- Protects the electrical leads of a folding drone arm where they enter its metal root.
- The root is an aluminium fitting with a 14 mm bore, 45 mm long, open at both ends. The hub side has a machined edge.
- Through it run two 3.4 mm power leads and one 2.4 mm signal lead. They are threaded with plugs fitted; the two power plugs, 5.5 mm each, pass side by side.
- The arm folds down 90 degrees about an axis 14 mm below and 8 mm outboard of the bore's hub-side mouth. The leads bend over that edge at each fold.
- The fitting turns in a slot, with little room in front of the mouth.
- Six arms per aircraft, 300 a year. Rain, 35 °C, vibration.

Two plugs side by side need 11 mm, and the bore is 14. That leaves little for a liner: I give it a 0.9 mm wall and 13.7 mm outside, so the inside is 11.9 mm and the plugs pass together.

It lines the whole 45 mm, because the leads shift along the bore at each fold and could chafe anywhere in it. A 16 mm flange, only 1 mm thick, covers the machined edge at the hub side and stops the bush from sliding outward. The flange's inner rim has a 0.5 mm chamfer, since the leads bend over it.

With 0.15 mm all round it slips in by hand and is glued, so it can't creep back towards the hub.

PA12 is tough, slides well against lead insulation and doesn't mind water. Sintering makes such a thin sleeve with its flange in one piece, many to a batch, with no tool.

The part in FreeCAD (millimetres):

```python
"""Lead bush. z = 0 is the bore's hub-side mouth, and z points to the hub. The X values run along the arm from the hub's centre."""

import FreeCAD as App
import Part
from FreeCAD import Vector

PIVOT_X = 200
HEEL_R = 8
WIRE_WAY = 14
GUARD_WALL, GUARD_PLAY = 0.9, 0.3  # of the bushes that leads pass through
COLLAR_X = 233
COLLAR_L = 46
COLLAR_DEPTH = 42
FLANGE_T = 1
PLATE_END = PIVOT_X - HEEL_R  # the bore's hub-side mouth
TUBE_START = COLLAR_X + COLLAR_L - COLLAR_DEPTH


def rims(part, z, diameter):
    """The round edges of this diameter at height z."""
    return [
        e
        for e in part.Edges
        if isinstance(e.Curve, Part.Circle)
        and abs(2 * e.Curve.Radius - diameter) < 0.001
        and abs(e.Curve.Center.z - z) < 0.001
    ]


outside = WIRE_WAY - GUARD_PLAY
length = TUBE_START - PLATE_END
bush = Part.makeCylinder(outside / 2, length, Vector(0, 0, -length))
bush = bush.fuse(Part.makeCylinder(WIRE_WAY / 2 + 1, FLANGE_T)).removeSplitter()
bush = bush.cut(Part.makeCylinder(outside / 2 - GUARD_WALL, length + FLANGE_T + 2, Vector(0, 0, -length - 1)))
bush = bush.makeChamfer(0.5, rims(bush, FLANGE_T, outside - 2 * GUARD_WALL))

result = bush
Part.show(result)
```
